Each of the four guard tubes round a robot's lamps (25 mm outside, 1.5 mm wall) ends level on top of a 3 mm disc, under a sheet cap 25 mm above that disc. This part, 400 a year, goes into the tube's open end and gives the screws their hold. From that end the bore is straight for 80 mm. Upright 5.5 mm holes cross the tube at 14, 34 and 54 mm: M5 screws come up through the disc at the first and last, and one comes down through the cap in the middle. Outside the tube there are 20 mm free before the ring of the next screw heads; these stand over 25 mm to either side of the tube's axis, and in line with the tube 95 mm are free. A push on the tube loads this end with about 125 N, which comes from the tube's upright part, 206 mm out from the end. The fitter can't see the holes line up.

Screws drawn tight across an empty 1.5 mm tube would flatten it, so the insert fills the bore: a 21.6 mm bar in a 22 mm hole, 64 mm deep, which stays clear of the bend. It is tapped M5 right across at all three places, so screws from above and below find thread. Pushed sideways, the upright part has a lever of 172 mm on the two lower screws, which are 40 mm apart, so one of them takes 125 x 172 / 40 + 125 / 2 = 600 N. That is small for an M5 screw: drawn to 5 kN, it holds about 750 N by friction alone (at 0.15). The clamping force is what matters.

Lining up blind is solved by the head. It is 28 mm across and 8 mm long, and stops against the tube's end, which sets the depth. Two flats, 24.6 mm apart, set the angle: with the bar resting on the bottom of the bore, the lower flat lies level with the tube's underside, on the disc. The upper one stays under the cap. An undercut behind the head lets it seat squarely.

6061 bar is turned and parted off, the flats are milled, and the threads are cut in a jig.

The part in CadQuery (millimetres):

```python
"""Leg insert. A nut bar that fills the guard tube's end, so that the screws cannot crush the tube. Its head stops on the tube, and a flat lies on the disc and lines up the holes.

The origin lies on the bar's axis at the middle screw, 34 mm inside the tube's end; z points out of the tube, and -x up.
"""

import cadquery as cq

LEG_WALL = 1.5
LEG_END_R, LEG_SCREW_R = 116, (130, 150, 170)  # the tube's end and the three screws, from the disc's centre
RELIEF_W = 1.3
INSERT_D, INSERT_L, INSERT_HEAD_D, INSERT_HEAD = 21.6, 64, 28, 8
INSERT_FLATS = INSERT_D + 2 * LEG_WALL

INSERT_TAPS = [(0, LEG_SCREW_R[1] - r) for r in LEG_SCREW_R]


def turned(*corners):
    """Revolves a half section, given as (diameter, z), about z."""
    return cq.Workplane("XZ").polyline([(d / 2, z) for d, z in corners]).close().revolve(360, (0, 0), (0, 1))


def insert_blank():
    neck = LEG_SCREW_R[1] - LEG_END_R
    tip, end, relief = neck - INSERT_L, neck + INSERT_HEAD, INSERT_D - 0.6
    return turned((0, tip), (INSERT_D - 2, tip), (INSERT_D, tip + 1), (INSERT_D, neck - RELIEF_W), (relief, neck - RELIEF_W), (relief, neck),
                  (INSERT_HEAD_D, neck), (INSERT_HEAD_D, end - 0.5), (INSERT_HEAD_D - 1, end), (0, end))


taps = cq.Workplane("YZ").pushPoints(INSERT_TAPS).circle(5 / 2).extrude(INSERT_D, both=True)

result = (
    insert_blank()
    .intersect(cq.Workplane("XY").box(INSERT_FLATS, 2 * INSERT_HEAD_D, 2 * INSERT_L))
    .cut(taps)
)
```
